Between a robot's moving deck and its fixed front lid there is a gap to be covered across the whole body. The cover stays put while the deck rises past it.

Take the deck's end face as x = 0 and the centreline as y = 0:
- The lid begins at x = 45.5. The cover's top should be flush with it.
- The body's side sheets have their inner faces at y = ±447.
- Two welded lugs are the only support. They lie 4 mm below the lid's top and have M4 threads at x = 24, y = ±425.

Someone may lean on the middle with 200 N; it should not sag more than 2 mm. It must come off from above. 200 a year, indoors.

The strip spans 850 mm between two lugs, so stiffness decides its shape. A flat bar of 41.5 x 4 mm would sag about 55 mm under 200 N. With one edge bent down 26 mm the section is about 36 times as stiff and sags about 1.5 mm, which counts the rounded bend and that an angle also yields sideways. A load on the middle of its width twists it too, which adds 0.15 mm. So the strip sags about 1.7 mm in all. With a flange of 24 mm it would sag about 2.1 mm, 0.1 mm too much.

The flange goes on the deck's side, where it also closes the view into the housing. Sheet of 4 mm on the lugs brings the top flush with the lid. Mild steel is enough; the strip is laser-cut, bent once with a 4 mm inside radius and powder coated.

It runs from x = 3 to 44.5, which leaves 3 mm to the moving deck and 1 mm to the lid. At 892 mm long it clears each side sheet by 1 mm.

Two countersunk M4 holes, over the lugs, let it come off from above with nothing standing proud.

CAD program (CadQuery, mm):

```python
"""Filler strip, placed as in the robot: the deck's end face lies at x = 790, the lid's top at z = 290."""

import cadquery as cq

WIDTH = 900
HEIGHT = 290
SIDE_Y = WIDTH / 2
COVER_T = 3
SEAM = 1  # between neighbouring covers
HOUSING_X = 835  # where an end housing begins
FILLER_X = 793  # the strip's edge beside the deck
FILLER_SCREWS = [(814, -425), (814, 425)]
FILLER_FLANGE = 26  # keeps the sag under 200 N below 2
LID_T = 4
CLEAR = {3: 3.4, 4: 4.5, 5: 5.5, 6: 6.6, 8: 9, 10: 11, 12: 13.5}
SUNK_HEAD = 2.24

filler = (
    cq.Workplane("XZ")
    .moveTo(FILLER_X, HEIGHT - FILLER_FLANGE)
    .lineTo(FILLER_X, HEIGHT - 2 * LID_T)
    .tangentArcPoint((2 * LID_T, 2 * LID_T))
    .lineTo(HOUSING_X - SEAM / 2, HEIGHT)
    .lineTo(HOUSING_X - SEAM / 2, HEIGHT - LID_T)
    .lineTo(FILLER_X + 2 * LID_T, HEIGHT - LID_T)
    .tangentArcPoint((-LID_T, -LID_T))
    .lineTo(FILLER_X + LID_T, HEIGHT - FILLER_FLANGE)
    .close()
    .extrude(SIDE_Y - COVER_T - SEAM, both=True)
    .faces(">Z")
    .workplane(origin=(0, 0, HEIGHT))
    .pushPoints(FILLER_SCREWS)
    .cskHole(CLEAR[4], SUNK_HEAD * 4, 90)
)

result = filler
```
